Design the right wing's inner panel for a 0.93 kg model airplane. x runs outboard from the centre plane; y aft and z up from the main spar's axis.

- Section NACA 2412. Root face x 75: y -89 to 104. Outer face x 265: y -50 to 120.
- Main spar: 6 mm tube, right through. Rear spar: 4 mm tube at y 52, z -2.5, ending at x 170.
- Outer face: 2 mm pin, 20 long, half in each panel, at y 75, z 0.3.
- Aileron: starts at x 230. Its hinge there is at y 88.7, z -1.1, swept 5 degrees, nose radius 3.5 mm. Its 2 mm rod ends 12 mm further inboard.
- Servo bay: straddles the outer face. Yours is the last 20 mm, y 21 to 67, closed below by a 1 mm tray with a screw at x 253, y 63. A servo lead runs from there to the root.

In a 6 g pull-out 23 N of lift gives 4.9 N m at the root. Make 60 yearly.

The spar takes the bending: 4,900 N mm on a 6 x 4 mm carbon tube is about 290 MPa. The panel must keep its section and resist twist at low weight, so I use foamed PLA with a single 0.48 mm bead for skin and webs. It stands on its root rib to print.

Bare skin would dent between the webs. Crossed ribs 3 mm deep, 50 mm apart, stiffen it from inside. At 17 degrees to the span they print without support. Thin tubes hold both spars for gluing. The root rib has five windows, and the servo lead passes through one.

The bay's walls grow out of the skins at 45 degrees, with a post for the tray's screw. The hinge rod ends in a tapered hole, from 2.3 mm down to just under 2 mm. Pushed home, the rod has no play and needs no glue here, so it can be drawn out again.

The model, in CadQuery:

```python
"""Right inner panel, drawn as the left one and mirrored: outboard is -x here, and the main spar's axis lies at y 270, z 85."""

import math
import cadquery as cq

SKIN = 0.48  # one bead, on the flying surfaces
RIB = 0.9
GLUE_PLAY = 0.2  # on the diameter of a rod that is glued or pushed in
RUN_PLAY = 0.3  # on the diameter of a hinge rod, between its bearings
EDGE = 0.8  # thickness of every trailing edge
LEAD_IN = 0.4  # chamfer at the mouth of a bore
CAMBER, CAMBER_AT = 0.02, 0.4
WING_ROOT = (0, 165, 81, 367, 78, 0.12)
WING_END = (455, 260, 86, 407, 86, 0.12)
CENTRE_X, SEAM_X, TIP_X = 75, 265, WING_END[0]
LATTICE_Y, LATTICE_PITCH, LATTICE_ANGLE, LATTICE_DEEP = 333, 50, 17, 3  # crossed ribs on the panels' skins: the last row of crossings, and their angle to the span
SPAR_Y = 270
SPAR_Z = 85
SPAR_D = 6
SPAR_LONG = 800
REAR_SPAR_Y = 322
REAR_SPAR_Z = 82.5
REAR_SPAR_D = 4
REAR_SPAR_LONG = 340
PIN_D, PIN_LONG = 2, 20
REAR_WEB_Y = 345
ROD_D = 2
ROD_SEAT = 12
AILERON_X, AILERON_LINK_X, KNUCKLE_X, AILERON_CHORD, AILERON_NOSE = 230, 271, 342, 28.5, 3.5
COVE_GAP = 0.5
LIP = 2
WIRE_BEND = 1.5
SERVO_WIDE = 12.2
ARM_THICK, ARM_TOP = 1.5, 15
LINK_Z = ARM_TOP - ARM_THICK - WIRE_BEND - 0.25  # where the pushrod passes the servo: its bend stays clear of the arm's hole
WING_SERVO_Y = 318
BAY_X, BAY_Y, TRAY_THICK = (-18, 24), (-27, 19.5), 1  # in the servo's frame
TRAY_SCREWS = [(-9, 16), (19, -23.5)]
SLOT_Y = (-17, 18.6)
PILOT_D = 1.6  # for the 2 mm tapping screws


def root_of(f, low, high):
    """Where f changes its sign between low and high."""
    for _ in range(50):
        mid = (low + high) / 2
        low, high = (mid, high) if (f(mid) > 0) == (f(low) > 0) else (low, mid)
    return low


def half_thick(u, chord, ratio):
    """Half the thickness of a NACA four-digit section at the fraction u of its chord."""
    return 5 * ratio * chord * (0.2969 * math.sqrt(u) - 0.126 * u - 0.3516 * u ** 2 + 0.2843 * u ** 3 - 0.1036 * u ** 4) + EDGE / 2 * u


def mean_line(u, camber):
    return camber * (1 - ((u - CAMBER_AT) / (CAMBER_AT if u < CAMBER_AT else 1 - CAMBER_AT)) ** 2)


def wing_foil(station, wall=0.0):
    """An airfoil from its leading to its trailing edge; with wall, the room inside it."""
    x, lead_y, lead_z, trail_y, trail_z, ratio = station
    lead, trail, up = cq.Vector(x, lead_y, lead_z), cq.Vector(x, trail_y, trail_z), cq.Vector(0, 0, 1)
    chord = (trail - lead).Length

    def square(u):
        h = half_thick(u, chord, ratio)
        slope = (half_thick(u + 1e-5, chord, ratio) - h) / (1e-5 * chord)
        return h * h - 2 * h * wall * math.hypot(1, slope) + wall * wall

    first = 1.3 * wall / chord
    last = root_of(lambda u: half_thick(u, chord, ratio) - wall - 0.5, 0.3, 1) if wall else 1
    spots = [first + (last - first) * (k / 12) ** 2 for k in range(13)]
    highs = [0] + [math.sqrt(max(square(u), 0.01)) for u in spots[1:]]
    upper, lower = ([lead + (trail - lead) * u + up * (mean_line(u, CAMBER) * chord + way * h) for u, h in zip(spots, highs)] for way in (1, -1))
    points = upper[::-1] + lower[1:]
    return cq.Wire.assembleEdges([cq.Edge.makeSpline(points, parameters=list(range(25))), cq.Edge.makeLine(points[-1], points[0])])


def wing_station(x):
    t = (x - WING_ROOT[0]) / (WING_END[0] - WING_ROOT[0])
    return (x, *(a + (b - a) * t for a, b in zip(WING_ROOT[1:], WING_END[1:])))


def wing_z(x, y, way=0):
    """Height of the wing's mean line (way 0), upper skin (1) or lower skin (-1)."""
    _, lead_y, lead_z, trail_y, trail_z, ratio = wing_station(x)
    chord = trail_y - lead_y
    u = min((y - lead_y) / chord, 1)
    return lead_z + (trail_z - lead_z) * u + mean_line(u, CAMBER) * chord + way * half_thick(u, chord, ratio)


def wing_body(x0, x1, wall=0.0):
    return cq.Solid.makeLoft([wing_foil(wing_station(x), wall) for x in (x0, x1)], True)


def block(x0, x1, y0, y1, z0, z1, plane="XY"):
    return cq.Workplane(plane).workplane(offset=z0).center(x0, y0).box(x1 - x0, y1 - y0, z1 - z0, centered=False).val()


def rod(start, way, d, length):
    return cq.Solid.makeCylinder(d / 2, length, cq.Vector(start), cq.Vector(way))


def mouth(start, way, d):
    """The lead-in of a bore that begins at start and runs along way."""
    way = cq.Vector(way).normalized()
    return cq.Solid.makeCone(d / 2 + LEAD_IN + 0.3, d / 2 - 0.1, LEAD_IN + 0.4, cq.Vector(start) - way * 0.3, way)


def prism(plane, points, z0, z1):
    return cq.Workplane(plane).workplane(offset=z0).polyline(points).close().extrude(z1 - z0).val()


def web(start, end, bead=SKIN):
    """An upright wall of one bead between two points of the plan."""
    (x0, y0), (x1, y1) = start, end
    return prism("XY", [(x0, y0 - bead / 2), (x1, y1 - bead / 2), (x1, y1 + bead / 2), (x0, y0 + bead / 2)], 0, 140)


def lattice(x0, x1):
    """Crossed diagonal ribs on the inside of a panel's skins, ahead of its rear web and clear of the servo's bay"""
    def core(x):
        nose = wing_station(x)[1] + 12  # the ribs run out toward the leading edge, which its curve keeps stiff
        spots = [(nose - 9, -1), *((nose + (REAR_WEB_Y + 1 - nose) * (k / 4) ** 1.4, LATTICE_DEEP) for k in range(5))]
        ribbed = [(x, y, wing_z(x, y, way) - way * deep) for way in (1, -1) for y, deep in spots[::way]]
        return cq.Wire.makePolygon([cq.Vector(p) for p in [(x, 0, 150), *ribbed, (x, 0, -10)]], close=True)

    slope, start, run = math.tan(math.radians(LATTICE_ANGLE)), x0 - 12, x1 - x0 + 14
    starts = [(LATTICE_Y - LATTICE_PITCH * k, way) for way, first in ((1, 0), (-1, -1)) for k in range(first, first + 5)]
    bars = [web((start, y), (start + run, y + way * slope * run)) for y, way in starts]
    bay = prism("XZ", [(SEAM_X - 45, 70), (SEAM_X + 20, 70), (SEAM_X + 50, SPAR_Z + 1.5), (SEAM_X + 20, 103), (SEAM_X - 45, 103)], -400, -SPAR_Y)
    room = cq.Solid.makeLoft([core(x) for x in (start - 1, start + run + 1)], True)
    return bars[0].fuse(*bars[1:]).cut(room).cut(block(0, 500, REAR_WEB_Y, 700, -5, 145), bay).Solids()


def wing_rib(x0, x1, windows):
    """A rib across the span with round-ended windows (y from, y to, height)."""
    plate = cq.Workplane("YZ", origin=(x0, 0, 0)).moveTo(500, 70).rect(700, 140)
    for y0, y1, high in windows:
        middle = (y0 + y1) / 2
        plate = plate.moveTo(middle, wing_z(x1, middle)).slot2D(y1 - y0, high)
    return plate.extrude(x1 - x0).val()


class Control:
    """A control surface's hinge, and the servo that works it."""

    def __init__(self, hinge, servo, nose):
        self.hinge, self.servo, self.nose = hinge, servo, nose

    def station(self, x):
        """How far along the hinge it passes x."""
        return (x - self.hinge.origin.x) / self.hinge.xDir.x

    def on_hinge(self, along):
        return self.hinge.toWorldCoords((along, 0, 0))


def aileron_control():
    def hinge_at(x):
        y = wing_station(x)[3] - AILERON_CHORD
        return cq.Vector(x, y, wing_z(x, y))

    along = (hinge_at(TIP_X) - hinge_at(AILERON_X)).normalized()
    origin = hinge_at(AILERON_X) + along * ((AILERON_LINK_X - AILERON_X) / along.x)
    aft = cq.Vector(KNUCKLE_X, *wing_station(KNUCKLE_X)[3:5]) - hinge_at(KNUCKLE_X)
    level = cq.Vector(0, 0, 1).cross(along).normalized()
    spot = origin - along * LINK_Z
    spot = spot + level * ((WING_SERVO_Y - spot.y) / level.y)
    front, back = (cq.Vector(p.x, p.y, wing_z(p.x, p.y, -1)) for p in [spot + level * y for y in BAY_Y])
    up = along.cross(back - front).normalized()
    under = front + (back - front) * (BAY_Y[0] / (BAY_Y[0] - BAY_Y[1])) + up * (TRAY_THICK + SERVO_WIDE / 2)
    under = under + along * (spot - under).dot(along)
    return Control(cq.Plane(origin, along, along.cross(aft)), cq.Plane(under, along, up), AILERON_NOSE)


AILERON = aileron_control()
AILERON_ROD_FROM = AILERON.station(AILERON_X) - ROD_SEAT
SEAM_PIN = cq.Vector(SEAM_X, REAR_WEB_Y, wing_z(SEAM_X, REAR_WEB_Y))
Z = cq.Vector(0, 0, 1)


def cove(control, start, end):
    """What the fixed surface leaves free for the moving one."""
    way = control.hinge.xDir
    upright = cq.Plane(control.hinge.origin, way, way.cross(Z.cross(way)))
    return [rod(control.on_hinge(start), way, 2 * (control.nose + COVE_GAP), end - start), block(start, end, -LIP, 60, -15, 15, upright)]


def cove_wall(control, start, end):
    """The false spar that the cove is cut in."""
    return block(start, end, -control.nose - COVE_GAP - 1, 60, -15, 15, control.hinge)


def tube_keep(start, way, d, length):
    """The printed tube round a spar or rod."""
    return rod(start, way, d + GLUE_PLAY + 2 * SKIN, length)


def spar_bores(x):
    return [rod((-SPAR_LONG / 2 - 0.5, SPAR_Y, SPAR_Z), (1, 0, 0), SPAR_D + GLUE_PLAY, SPAR_LONG + 1), mouth((x, SPAR_Y, SPAR_Z), (1, 0, 0), SPAR_D + GLUE_PLAY)]


def rear_spar_bores(x):
    return [rod((-REAR_SPAR_LONG / 2 - 0.5, REAR_SPAR_Y, REAR_SPAR_Z), (1, 0, 0), REAR_SPAR_D + GLUE_PLAY, REAR_SPAR_LONG + 1),
            mouth((x, REAR_SPAR_Y, REAR_SPAR_Z), (1, 0, 0), REAR_SPAR_D + GLUE_PLAY)]


def pin_keep(middle):
    """The boss round a pin along the span, pointed at both ends so that it prints without support."""
    d, end = PIN_D + 2.4, PIN_LONG / 2 + 0.6
    outline = [(-end - d / 2, 0), (-end - d / 2, 0.1), (-end, d / 2), (end, d / 2), (end + d / 2, 0.1), (end + d / 2, 0)]
    return cq.Workplane("XY", origin=middle.toTuple()).polyline(outline).close().revolve(360, (0, 0, 0), (1, 0, 0)).val()


def pin_bores(middle, way):
    """The socket of a pin that lies across a joint, in the piece that way points into."""
    return [rod(middle - cq.Vector(way), way, PIN_D + GLUE_PLAY, PIN_LONG / 2 + 1.2), mouth(middle, way, PIN_D + GLUE_PLAY)]


def bay_keeps():
    """Side walls and screw posts of the servo bay, which lies across the seam of the two panels"""
    servo, (start, end) = AILERON.servo, BAY_X
    arch = prism(cq.Plane(servo.origin, servo.xDir, servo.yDir * -1), [(start - 1, 1.5), (start - 17, 17.5), (start - 17, -14.5)], -40, 40)  # they grow out of both skins
    walls = [block(start - 16, end + 0.9, y0, y1, -15, 15, servo).cut(arch) for y0, y1 in ((BAY_Y[0] - 0.9, BAY_Y[0] + 0.9), (SLOT_Y[1], BAY_Y[1] + 0.9))]
    posts = [prism(servo, [(x - 9, wall), (x - 2.5, y + (y - wall) * 0.85), (x + 3, y + (y - wall) * 0.85), (x + 3, wall)], -15, 15)
             for (x, y), wall in zip(TRAY_SCREWS, BAY_Y[::-1])]
    return [*(s for wall in walls for s in wall.Solids()), *posts]


def bay_cuts():
    servo, floor = AILERON.servo, -SERVO_WIDE / 2
    return [block(BAY_X[0] - 0.2, BAY_X[1] + 0.2, BAY_Y[0] - 0.2, BAY_Y[1] + 0.2, -15, floor, servo),
            *(rod(servo.toWorldCoords((x, y, floor - 1)), servo.zDir, PILOT_D, 8) for x, y in TRAY_SCREWS)]


def aileron_wall():
    return cove_wall(AILERON, AILERON.station(AILERON_X) - RIB, 200)


def hinge_rod_boss():
    """Holds the hinge rod's inner end; it grows out of a web of its own."""
    start, r, way = AILERON.on_hinge(AILERON_ROD_FROM - 1.5), AILERON_NOSE + 2.5, AILERON.hinge.xDir
    return [web((CENTRE_X - 2, REAR_WEB_Y + 9), (start.x, start.y)), cq.Solid.makeCone(0.1, r, r, start - way * r, way), rod(start, way, 2 * r, 13)]


def hinge_rod_socket():
    """A taper, into which the rod's inner end is pushed until it has no play. It needs no glue"""
    way, wide, past = AILERON.hinge.xDir, ROD_D + RUN_PLAY, 1
    narrow = ROD_D - RUN_PLAY * past / ROD_SEAT
    return [cq.Solid.makeCone(narrow / 2, wide / 2, ROD_SEAT + past, AILERON.on_hinge(AILERON_ROD_FROM - past), way),
            mouth(AILERON.on_hinge(AILERON_ROD_FROM + ROD_SEAT), way * -1, wide)]


def make_left_inner_panel():
    x0, x1, span = CENTRE_X, SEAM_X, (1, 0, 0)
    keeps = [wing_rib(x0 - 2, x0 + RIB, [(192, 216, 9), (228, 262, 13), (279, 315, 11), (328, 341, 5), (356, 364, 1.6)]),
             web((x0 - 2, 222), (x1 + 2, 245)), web((x0 - 2, SPAR_Y), (x1 + 2, SPAR_Y)), web((x0 - 2, REAR_WEB_Y), (x1 + 2, REAR_WEB_Y)),
             web((x0 - 2, REAR_SPAR_Y), (REAR_SPAR_LONG / 2, REAR_SPAR_Y)),
             tube_keep((0, SPAR_Y, SPAR_Z), span, SPAR_D, x1 + 2), tube_keep((0, REAR_SPAR_Y, REAR_SPAR_Z), span, REAR_SPAR_D, REAR_SPAR_LONG / 2),
             pin_keep(SEAM_PIN), *bay_keeps(), aileron_wall(), *hinge_rod_boss(), *lattice(x0, x1)]
    room = wing_body(x0 - 1, x1 + 1, SKIN).cut(*keeps)
    bores = [*spar_bores(x0), *rear_spar_bores(x0), *pin_bores(SEAM_PIN, (-1, 0, 0)), *bay_cuts(), *hinge_rod_socket()]
    return (
        cq.Workplane(obj=wing_body(x0, x1))
        .cut(cq.Workplane().newObject(room.Solids()))
        .cut(cq.Workplane().newObject(cove(AILERON, AILERON.station(AILERON_X), 200)))
        .cut(cq.Workplane().newObject(bores))
    )


left = make_left_inner_panel()

result = left.mirror("YZ")
```
